Both ends of a robot's elbow joint need closing against dust and fingers. The joint is a barrel 106 mm across; one end has an opening of 92 mm with a circuit board behind it, the other an opening of 23 mm and, down one side, a flat 50.5 mm from the axis. Each end face has three M2.5 threads, 7 mm deep and evenly spaced on a 98 mm circle. The closure carries no load beyond knocks, comes off whenever the board is serviced, and should suit either end. Eight are needed each year.

With only knocks to bear, a light plastic disc will do, and at eight a year I print it in PA12 powder rather than pay for a mould. It is 106 mm across, flush with the barrel except over the flat, where it stands out by 2.5 mm and still has 4.5 mm of end face under its rim.

The rim is 4 mm thick where it sits on the end face. Inside 92 mm the underside is set back by 1.5 mm, which leaves a 2.5 mm web and a little more air over the board. The end with the small opening touches only the rim, so one shape serves both.

Three counterbores sink the M2.5 heads by 2.2 mm and leave 1.8 mm under them. An M2.5 × 8 screw then reaches 6.2 mm into its thread. The outer edge is rounded off, since people brush past it.

CAD program (OpenSCAD, mm):

```openscad
// Drive cap 20.

$fn = 240;

CLEAR = 2.9;      // M2.5
HEAD_SEAT = 5.2;  // M2.5
REAR_WALL = 7;
CAP_THICK = 4;
CAP_LAND = 1.8;

od = 106;
r = od / 2;
room = od - 2 * REAR_WALL;
cap_screws = [for (k = [0:2]) 90 + 120 * k];

recess = 1.5;
chamfer = 1;
fillet = 1;  // between the chamfer and the top
eps = 0.01;

module section() {
    x = r - chamfer - fillet * tan(22.5);
    z = CAP_THICK - fillet;
    polygon(concat(
        [[0, recess], [room / 2, recess], [room / 2, 0], [r, 0], [r, CAP_THICK - chamfer]],
        [for (k = [0:12]) let (a = 45 + 45 * k / 12) [x + fillet * cos(a), z + fillet * sin(a)]],
        [[0, CAP_THICK]]
    ));
}

module counterbored() {
    translate([0, 0, CAP_LAND])
        cylinder(d = HEAD_SEAT, h = CAP_THICK - CAP_LAND + eps);
    translate([0, 0, -eps])
        cylinder(d = CLEAR, h = CAP_THICK + 2 * eps);
}

difference() {
    rotate_extrude() section();
    for (a = cap_screws)
        rotate([0, 0, a]) translate([(od - 8) / 2, 0, 0]) counterbored();
}
```
